We need something to hold an 18 kg battery down in a vehicle's hull. Take the hull floor and the battery's centreline as datum. The case is 220 mm wide and its top is 182 mm above the floor. It stands in a tray that stops it fore and aft but not sideways.

Two bosses with M6 threads stand 138 mm to each side, their tops 16 mm above the floor. On top, the case has a flat land 71 mm long between two handle recesses; the bosses line up 33 mm from one end of it. Two foam pads, 28 x 80 mm and 5 mm thick, go between and should be squeezed to 3.3 mm.

If the vehicle rolls over, allow twice the battery's weight, 350 N. The hull is dry inside. 60 a year.

The strap must press on the foam, stop the case sliding sideways and carry 350 N if everything hangs from it.

I fold one hat-shaped strip from 2 mm S235, laser-cut and bent with 2 mm inside radii, then zinc plated. It is 40 mm wide, which covers the 28 mm pads and stays clear of both handle recesses. The inside of its top is 185.3 mm above the floor, so screwing the feet down squeezes the foam to 3.3 mm. The legs stand 0.5 mm off the case on each side and keep it in place.

When the top bows, the stiff case bears on it near the legs, so the feet are the weak section. Each carries 175 N about 21.5 mm from the edge of the screw's head: 3.8 N m on 40 x 2 mm gives 141 MPa, against a yield of 235. Holes of 6.6 mm leave the M6 screws a little play.

The part in CadQuery (millimetres):

```python
"""Battery strap. x runs across from the battery's centreline, y up from the hull floor, z along the vehicle from the bosses' line."""

import cadquery as cq

BOSS_H = 16
FOAM_GAP = 3.3
BATTERY = (260, 220, 180)
BATTERY_BOSS_Y = 138
TRAY_T = 2
SIDES = (-1, 1)


def bends(*spots):
    """Picks the edges along z through these (x, y), on both sides of the strap."""
    points = [cq.Vector(s * x, y, 0) for x, y in spots for s in SIDES]
    return lambda edge: any((edge.Center() - p).Length < 0.01 for p in points)


side, top, end = BATTERY[1] / 2 + 0.5, TRAY_T + BATTERY[2] + FOAM_GAP, BATTERY_BOSS_Y + 11
near = [(-end, BOSS_H), (-side, BOSS_H), (-side, top), (side, top), (side, BOSS_H), (end, BOSS_H)]
far = [
    (end, BOSS_H + TRAY_T),
    (side + TRAY_T, BOSS_H + TRAY_T),
    (side + TRAY_T, top + TRAY_T),
    (-side - TRAY_T, top + TRAY_T),
    (-side - TRAY_T, BOSS_H + TRAY_T),
    (-end, BOSS_H + TRAY_T),
]

strap = (
    cq.Workplane("XY")
    .workplane(offset=-20)
    .polyline(near + far)
    .close()
    .extrude(40)
    # inside of the bends
    .edges("|Z")
    .filter(bends((side, top), (side + TRAY_T, BOSS_H + TRAY_T)))
    .fillet(TRAY_T)
    # outside of the bends
    .edges("|Z")
    .filter(bends((side + TRAY_T, top + TRAY_T), (side, BOSS_H)))
    .fillet(2 * TRAY_T)
    # holes over the battery bosses
    .copyWorkplane(cq.Workplane("XZ", origin=(0, BOSS_H, 0)))
    .pushPoints([(s * BATTERY_BOSS_Y, 0) for s in SIDES])
    .hole(6.6, TRAY_T)
)

result = strap
```
